The right leg of a powered walking frame swings sideways on a hinge, and this mount ties the hinge to the pelvis hoop. Datum: the hinge's axis, which runs fore and aft, at the middle of the leg's eye.

- Eye: 36 mm long, 15 mm in radius, with a 1 mm bush flange on each end, on an 8 mm screw with a 60 mm shoulder.
- Hoop: aluminium, 50 mm high and 5 thick. Its outer face is 24 mm inboard of the axis and its middle 6.5 mm below it. It runs straight as far as 14 mm behind the datum, and bends inward from there. It has four M4 holes, 27 mm ahead and 5 behind, 15 mm above and below its middle.
- Stops: 35 degrees out and 15 in. The eye has an ear of 25 mm radius, whose face stands 80 degrees up from the outward horizontal when the leg hangs straight. The leg's bracket has a flat cheek 3 mm outboard of the axis, 28 to 38 mm below it.
- The hip drive twists the mount with 26 N m about a sideways axis.

12 a year.

The 26 N m tries to tip the screw in its fork, so the cheeks should stand far apart. They leave 38.4 mm for the eye, which is 38 mm over its flanges, and bear on the screw over 10.8 mm each, with centres 49 mm apart. That is 530 N a cheek, or 6 MPa on the 8 mm screw, which solid PETG carries.

The same torque then has to enter the hoop. Through four M4 inserts alone it would work on the plastic round them. Two 6 mm lips therefore grip the hoop's upper and lower edges over 50 mm of length, and the screws mainly hold the mount on.

The fork's roof has a flank at 115 degrees, which the ear meets at 35 degrees out. A pad below the eye meets the bracket's cheek at 15 degrees in. The mount is printed with its lips on the bed. The hoop's seat between them and the 18 mm of the mount behind them hang 5 mm above the bed, and are printed on support.

CAD program (CadQuery, mm):

```python
"""Hip mount R. It is drawn as the left one, with x outward, y backward and z up, and then mirrored.

The origin is on the hinge's axis, 31 mm ahead of the middle of the leg's eye.
"""

import math
import cadquery as cq


def polar(radius, angle):
    return radius * math.cos(math.radians(angle)), radius * math.sin(math.radians(angle))


LIMITS = {"hip abduction": (-15, 35)}
STANCE = 6
THIGH, SHANK, ANKLE_HEIGHT = 415, 475, 110
SHANK_BACK = 28
HIP_Z = ANKLE_HEIGHT + THIGH + polar(SHANK, STANCE)[0] - polar(SHANK_BACK, STANCE)[1]
HIP_OUT, HIP_DROP = 36, 57
HIP = (210, 8, HIP_Z + HIP_DROP)
PUSH = 0.2
SCREW_HEAD = 13  # ISO 7379
PIVOT_D, KNUCKLE, CHEEK_GAP = 8, 15, 1.2
WIDE_SCREW = 60
WIDE_TONGUE = 36
PELVIS_Z = 1045
PELVIS_HALF = 186
PELVIS_WIDTH = 50
PELVIS_THICK = 5
HIP_FLANK = 115  # the angle of the flank in the mount's roof
HIP_PIVOT_AT = (0, 31, 0)  # the middle of the leg's eye
MOUNT_BACK = PELVIS_HALF - HIP[0]
INSERT_D = 4
MOUNT_SPOTS = [(y, PELVIS_Z - HIP[2] + z) for y in (4, 36) for z in (-15, 15)]
HIP_CHEEK = -33


def hull(plane, circles):
    """The outline of a taut string round circles (u, v, radius); they are given anticlockwise."""
    runs = []
    for (u0, v0, r0), (u1, v1, r1) in zip(circles, circles[1:] + circles[:1]):
        angle = math.degrees(math.atan2(v1 - v0, u1 - u0) - math.acos((r0 - r1) / math.hypot(u1 - u0, v1 - v0)))
        (a0, b0), (a1, b1) = polar(r0, angle), polar(r1, angle)
        runs.append(((u0 + a0, v0 + b0), (u1 + a1, v1 + b1), angle))
    sketch = plane.moveTo(*runs[-1][1])
    for (u, v, radius), before, after in zip(circles, runs[-1:] + runs[:-1], runs):
        a, b = polar(radius, before[2] + (after[2] - before[2]) % 360 / 2)
        sketch = sketch.threePointArc((u + a, v + b), after[0]).lineTo(*after[1])
    return sketch.close()


def from_back(y):
    """A workplane drawn in x, z that extrudes forward from y."""
    return cq.Workplane("XZ", origin=(0, y, 0))


MOUNT_CHEEK = ((0, 0, KNUCKLE), (-2, 20, 6), (MOUNT_BACK + 2, 24, 2), (MOUNT_BACK + 2, -13, 2))
MOUNT_FOOT_X, MOUNT_FOOT_Y, MOUNT_LIP = (MOUNT_BACK, MOUNT_BACK + 8), (-5, 45), 6
MOUNT_PAD = (-28, -38)  # between these heights the bracket's cheek meets the mount, when the leg swings in


def make_hip_mount_l():
    """Two lips take the hoop between them, and pass the hip's torque into its edges."""
    middle, half, gap = HIP_PIVOT_AT[1], WIDE_SCREW / 2 + 2, WIDE_TONGUE / 2 + CHEEK_GAP
    low, high = (PELVIS_Z - HIP[2] + side * (PELVIS_WIDTH / 2 + PUSH) for side in (-1, 1))
    wall = MOUNT_FOOT_X[1]
    front, depth = MOUNT_BACK - PELVIS_THICK, MOUNT_FOOT_Y[1] - MOUNT_FOOT_Y[0]
    c, s = polar(1, LIMITS["hip abduction"][0])
    out = HIP_OUT + HIP_CHEEK
    upper, lower = ((out * c - z * s, out * s + z * c) for z in MOUNT_PAD)

    cheeks = hull(from_back(middle + half), MOUNT_CHEEK).extrude(2 * half).faces("<Y or >Y").chamfer(1)
    foot = (
        cq.Workplane()
        .box(wall - front, depth, high - low + 2 * MOUNT_LIP, centered=False)
        .edges("|X")
        .fillet(3)
        .translate((front, MOUNT_FOOT_Y[0], low - MOUNT_LIP))
    )
    hoop = (
        cq.Workplane()
        .box(PELVIS_THICK, depth, high - low, centered=False)
        .translate((front, MOUNT_FOOT_Y[0], low))
    )
    room = (
        from_back(middle + gap)
        .polyline([(wall, -40), (30, -40), (30, 40), polar(44, HIP_FLANK), polar(KNUCKLE, HIP_FLANK), (wall, 0)])
        .close()
        .extrude(2 * gap)
    )
    knuckle_room = from_back(middle + gap).circle(KNUCKLE + 1.5).extrude(2 * gap)
    stop_back = MOUNT_FOOT_Y[1] - 3
    stop = (
        from_back(stop_back)
        .polyline([(wall, lower[1]), lower, upper, (wall, upper[1] + 2)])
        .close()
        .extrude(stop_back - (middle - WIDE_TONGUE / 2))
    )
    mount = cheeks.union(foot).cut(hoop).cut(room).cut(knuckle_room).union(stop)

    # The holes for the pivot's screw and nut
    grip, reach = WIDE_SCREW / 2, 30
    mount = mount.cut(from_back(middle + grip).circle((PIVOT_D + PUSH) / 2).extrude(2 * grip))
    for back in (middle + grip + reach, middle - grip):
        mount = mount.cut(from_back(back).circle((SCREW_HEAD + 1.5) / 2).extrude(reach))

    inserts = (
        cq.Workplane("YZ", origin=(MOUNT_BACK, 0, 0))
        .pushPoints(MOUNT_SPOTS)
        .circle((INSERT_D + 1) / 2)
        .extrude(wall - MOUNT_BACK)
    )
    return mount.cut(inserts)


result = make_hip_mount_l().mirror("YZ")
```
